Motor shaft, output torque up to 28.7 N m, top speed 4,000 rpm. All positions are from the mounting face, plus toward the output tip.

- Output: 24 h6 from +18 to +58 mm, 8 x 7 x 36 mm key, M5 end thread 12 mm deep.
- Front bearing: bore 30 mm, from 0 to -16 mm, held both ways.
- Rear bearing: bore 20 mm, from -117 to -131 mm, pushed forward by a spring.
- Rotor core: bore 32.1 mm, from -24.3 to -96.3 mm, with an inward tab 4.94 mm wide and 2 mm deep. A ring with a 32 mm bore, 3 mm thick, is pressed on at each end.
- Encoder hub: bore 9 mm, from -137 to -145 mm, held by an M4 screw against a shim on the shaft's end, 8 mm across and nominally 0.5 mm thick; a lug on one side, reaching 3 mm forward, clocks it on a face 5.6 mm from the axis. The housing opening before it is 16.6 mm.
- Loads at the tip: 980 N radial, 392 N thrust either way.
- 20,000 a year.

C45 bar, turned in two chuckings, is strong enough. Nominal bending stress peaks near the inner end of the output keyway, 34 mm from the tip: 980 N x 34 mm over about 1,090 mm³ is 31 MPa, before the slot's corners raise it.

Diameters fall from a 37 mm collar toward both ends, so every part slides over smaller steps to its seat. The collar stops the front bearing on one side and the first rotor ring on the other. A 28.6 mm circlip groove at the mounting face holds the bearing against rearward thrust. A 26 mm shoulder stops the rear bearing.

The core seat is 32.04 mm: 0.04 mm of press for the rings and a slip fit for the core. Its 5 mm keyway takes the tab.

The tail is 16 mm, with a flat for the hub's lug, and the 9 mm stub behind it centres the hub. Output end, bearing seats, core seat and stub are ground between the coned mouths of the two end threads, so that all share one axis. Both mouths are 60° cones, opening to 8 mm at the M5 end and to 6 mm at the M4 end; on a plain 90° chamfer 0.3 mm wide, a 60° grinding centre would bear on the thread's edge. Round the smaller cone a face 1 mm wide is left for the hub's shim. Thread depths count from the end faces: behind the cones, 9.4 mm of the M5's 12 mm and 7.3 mm of the M4's 9 mm are full thread.

The part in OpenSCAD (millimetres):

```openscad
// Shaft.

$fn = 96;

FLANGE_T = 12;
PILOT_H = 6;
LEAD_IN = 0.5;
COLLAR_T = 7;
FRAME_L = 84;
SPIGOT_L = 5;
FRONT_REGISTER_DEEP = SPIGOT_L + 0.3;
FRONT_BEARING = [30, 62, 16];
REAR_BEARING = [20, 47, 14];
CIRCLIP_D = 28.6;
CIRCLIP_GROOVE_W = 1.6;
REAR_HUB_AT = 14;
PAD_AT = 38;
STACK_L = 72;
CORE_SEAT_D = 32;
CORE_KEY_W = 5;
CORE_KEY_DEEP = 2;
BALANCE_T = 3;
SHAFT_TIP = 58;
SHAFT_END_D = 24;
SHAFT_END_L = 40;
SHAFT_NECK_D = 28;
KEY_W = 8;
KEY_H = 7;
KEY_L = 36;
KEYWAY_DEEP = 4;
END_TAP_DEEP = 12;
COLLAR_D = 37;
REAR_SHOULDER_D = 26;
TAIL_D = 16;
STUB_D = 9;
STUB_L = 8.5;
STUB_TAP_DEEP = 9;
BEARING_PRESS = 0.01;
RING_PRESS = 0.04;
KEY_PRESS = 0.03;
ROOT_R = 0.4;
CENTRE_ANGLE = 60;
END_CENTRE_D = 8;
STUB_CENTRE_D = 6;      // the smaller cone leaves a face for the hub's shim
HUB_L = 14.5;
HUB_NOSE = 1.5;
HUB_FLOAT = 1;
HUB_FLAT_AT = 5.6;
HUB_LUG_L = 3;
DISC_T = 1;
HEAD_H = 1.6;
READ_GAP = 2;
BASE_H = 13.6;
Z_FRAME = -FLANGE_T - COLLAR_T;
Z_BRACKET = Z_FRAME - FRAME_L;
Z_STACK = Z_FRAME - FRONT_REGISTER_DEEP;
Z_STACK_END = Z_STACK - STACK_L;
Z_FRONT_BEARING = -FRONT_BEARING[2];
Z_REAR_BEARING = Z_BRACKET - REAR_HUB_AT;
Z_BASE = Z_BRACKET - PAD_AT;
Z_ENCODER_BOARD = Z_BASE - BASE_H;
Z_DISC = Z_ENCODER_BOARD + HEAD_H + READ_GAP + DISC_T;
Z_HUB = Z_DISC + HUB_L - HUB_NOSE;
eps = 0.01;

function slope(length, degrees) = length * tan(degrees);

// Half the section of a blind hole below z = 0, with the drill's point and its thread at the major diameter.
module drilled(d, depth, tap, tap_depth) {
    polygon([
        [0, eps], [tap / 2, eps], [tap / 2, -tap_depth], [d / 2, -tap_depth],
        [d / 2, -depth], [0, -depth - slope(d / 2, 20)]
    ]);
}

TAP_DRILL = [[2.5, 2.05], [3, 2.5], [4, 3.3], [5, 4.2], [6, 5]];
PITCH = [[2.5, 0.45], [3, 0.5], [4, 0.7], [5, 0.8], [6, 1]];

function drill_depth(size, tap_depth) = tap_depth + 3 * lookup(size, PITCH);

// What a tapped blind hole takes out, below z = 0.
module tapped_hole(size, depth) {
    rotate_extrude()
        drilled(lookup(size, TAP_DRILL), drill_depth(size, depth), size, depth);
}

Z_KEY = SHAFT_TIP - SHAFT_END_L / 2;
Z_CORE_SEAT_END = Z_STACK_END - BALANCE_T - 1;
Z_TAIL_END = Z_HUB + HUB_FLOAT;
Z_STUB_END = Z_TAIL_END - STUB_L;

// [diameter, z of its lower end]
SHAFT_STEPS = [
    [SHAFT_END_D, SHAFT_TIP - SHAFT_END_L],
    [SHAFT_NECK_D, PILOT_H],
    [FRONT_BEARING[0] + BEARING_PRESS, Z_FRONT_BEARING],
    [COLLAR_D, Z_STACK + BALANCE_T],
    [CORE_SEAT_D + RING_PRESS, Z_CORE_SEAT_END],
    [REAR_SHOULDER_D, Z_REAR_BEARING],
    [REAR_BEARING[0] + BEARING_PRESS, Z_REAR_BEARING - REAR_BEARING[2] - LEAD_IN],
    [TAIL_D, Z_TAIL_END],
    [STUB_D - 0.02, Z_STUB_END]
];

// [shaft diameter, depth, middle, length, width]
KEYWAYS = [
    [SHAFT_END_D, KEYWAY_DEEP, Z_KEY, KEY_L + 0.2, KEY_W - KEY_PRESS],
    [CORE_SEAT_D, CORE_KEY_DEEP + 0.3, (Z_STACK + Z_CORE_SEAT_END) / 2,
     Z_STACK - Z_CORE_SEAT_END + CORE_KEY_W, CORE_KEY_W]
];

// The shoulder at z between two radii, with a lead-in on the larger.
function shoulder(before, after, z) =
    after > before
        ? concat(before > 0 ? [[before, z]] : [],
                 [[after - LEAD_IN, z], [after, z - LEAD_IN]])
        : concat([[before, z + LEAD_IN], [before - LEAD_IN, z]],
                 after > 0 ? [[after, z]] : []);

// [r, z] from the tip to the tail, with a lead-in on every step.
function shaft_outline() =
    let (radii = concat([0], [for (s = SHAFT_STEPS) s[0] / 2], [0]),
         ends = concat([SHAFT_TIP], [for (s = SHAFT_STEPS) s[1]]))
    [for (i = [0 : len(ends) - 1]) each shoulder(radii[i], radii[i + 1], ends[i])];

// Half the section of the turned shaft, with rounded roots and the circlip groove.
module shaft_section() {
    difference() {
        intersection() {
            offset(r = -ROOT_R) offset(delta = ROOT_R)
                polygon(concat([[-1, SHAFT_TIP]], shaft_outline(), [[-1, Z_STUB_END]]));
            translate([0, Z_STUB_END - 1])
                square([COLLAR_D, SHAFT_TIP - Z_STUB_END + 2]);
        }
        translate([CIRCLIP_D / 2, 0])
            square([COLLAR_D / 2, CIRCLIP_GROOVE_W]);
    }
}

module slot(length, width) {
    hull()
        for (side = [-1, 1])
            translate([0, side * (length - width) / 2])
                circle(d = width);
}

module keyway(d, deep, middle, length, width) {
    translate([0, d / 2 - deep, middle])
        rotate([-90, 0, 0])
            linear_extrude(KEY_H)
                slot(length, width);
}

// A tapped hole with a centre's cone at its mouth, below z = 0.
module tapped_centre(size, depth, mouth) {
    cone_h = slope(mouth / 2, 90 - CENTRE_ANGLE / 2);
    tapped_hole(size, depth);
    translate([0, 0, -cone_h])
        cylinder(h = cone_h + eps, r1 = 0, r2 = mouth / 2 + slope(eps, CENTRE_ANGLE / 2));
}

module shaft() {
    difference() {
        rotate_extrude() shaft_section();

        for (k = KEYWAYS)
            keyway(k[0], k[1], k[2], k[3], k[4]);

        translate([-TAIL_D / 2, HUB_FLAT_AT, Z_TAIL_END - eps])
            cube([TAIL_D, TAIL_D, HUB_LUG_L + eps]);

        // Both tapped ends are centres for grinding, with 60-degree cones at their mouths
        translate([0, 0, SHAFT_TIP])
            tapped_centre(5, END_TAP_DEEP, END_CENTRE_D);
        translate([0, 0, Z_STUB_END])
            rotate([180, 0, 0])
                tapped_centre(4, STUB_TAP_DEEP, STUB_CENTRE_D);
    }
}

shaft();
```
